- Job: stiffens a haul truck's frame rail where a hoist cylinder's trunnion passes through it.
- The rail is a welded steel box with two upright webs, each 25.4 mm thick and 304.8 mm apart over their outer faces.
- Datum: the outer face of the outer web. A 260 mm shaft passes square through both webs, its axis 200 mm above the rail's underside.
- The cylinder loads the shaft 298 mm outside the datum with up to 1,580 kN, nearly upright.
- A cylinder barrel of 380 mm swings above the shaft; its nearest surface is 107.6 mm from the datum.
- Outdoors, with mud and shock loads.
- 200 a year.

The shaft is a lever over two thin webs. Taking moments about the inner web, the outer one alone would bear 1,580 × 590 / 279 = 3,340 kN on 25.4 × 260 mm, which is 506 MPa. That is too much for structural steel.

A disc of 76.2 mm S355 on the web makes the seat 101.6 mm long. It also moves the support outward, and the pressure falls to about 111 MPa. The disc still clears the barrel by 31 mm.

It is 520 mm across, so a ring 130 mm wide surrounds the hole, and the load enters the web along a long outer weld. The lowest 60 mm stand free below the rail and carry no weld to it. The 260 mm hole takes the shaft, which is welded in. A plain disc with one hole is cut from plate and needs no forming.

The part in build123d (millimetres):

```python
"""Trunnion boss."""

import math
from build123d import *

Z = Vector(0, 0, 1)
T76 = 76.2
TRUNNION_D = 260
TRUNNION_BOSS = 520


class Via(tuple):
    """A point through which an outline runs as an arc."""


def filleted(points):
    """The points of an outline, each corner that has a third value rounded to that radius."""
    out = []
    for k, point in enumerate(points):
        if len(point) == 2:
            out.append(point)
            continue
        corner = Vector(*point[:2])
        a, b = ((Vector(*points[i % len(points)][:2]) - corner).normalized() for i in (k - 1, k + 1))
        half = math.radians(a.get_angle(b) / 2)
        reach, middle = point[2] / math.tan(half), corner + (a + b).normalized() * (point[2] / math.sin(half) - point[2])
        out += [tuple(corner + a * reach)[:2], Via(tuple(middle)[:2]), tuple(corner + b * reach)[:2]]
    return out


def line(points):
    points = filleted(points)
    with BuildLine() as path:
        for k in range(1, len(points)):
            if isinstance(points[k], Via):
                ThreePointArc(*map(tuple, points[k - 1:k + 2]))
            elif not isinstance(points[k - 1], Via) and math.dist(points[k - 1], points[k]) > 1e-6:
                Line(points[k - 1], points[k])
    return Wire(path.edges())


def shape(outline):
    """The face inside an outline: a list of points, or a circle's diameter."""
    if not isinstance(outline, list):
        return Face(Wire.make_circle(outline / 2))
    points = filleted(outline)
    face = Face(line(points + points[:1]))
    return face if face.normal_at().Z > 0 else -face


def plate(plane, outline, t, holes=(), windows=(), within=None):
    """A flat piece about its own middle, laid on a plane."""
    with BuildSketch() as blank:
        add(shape(outline))
        if within:
            add(shape(within), mode=Mode.INTERSECT)
        if windows:
            add([shape(window) for window in windows], mode=Mode.SUBTRACT)
        for d in {hole[2] for hole in holes}:
            with Locations(*[hole[:2] for hole in holes if hole[2] == d]):
                Circle(d / 2, mode=Mode.SUBTRACT)
    middle = blank.sketch.bounding_box().center()
    with BuildPart() as piece:
        extrude(blank.face().moved(Pos(-middle)), amount=t, dir=Z)
    return plane.location * Pos(middle) * piece.part


outline = TRUNNION_BOSS
t = T76
holes = [(0, 0, TRUNNION_D)]
windows = ()
z = 0

result = plate(Plane.XY.offset(z), outline, t, holes, windows)
```
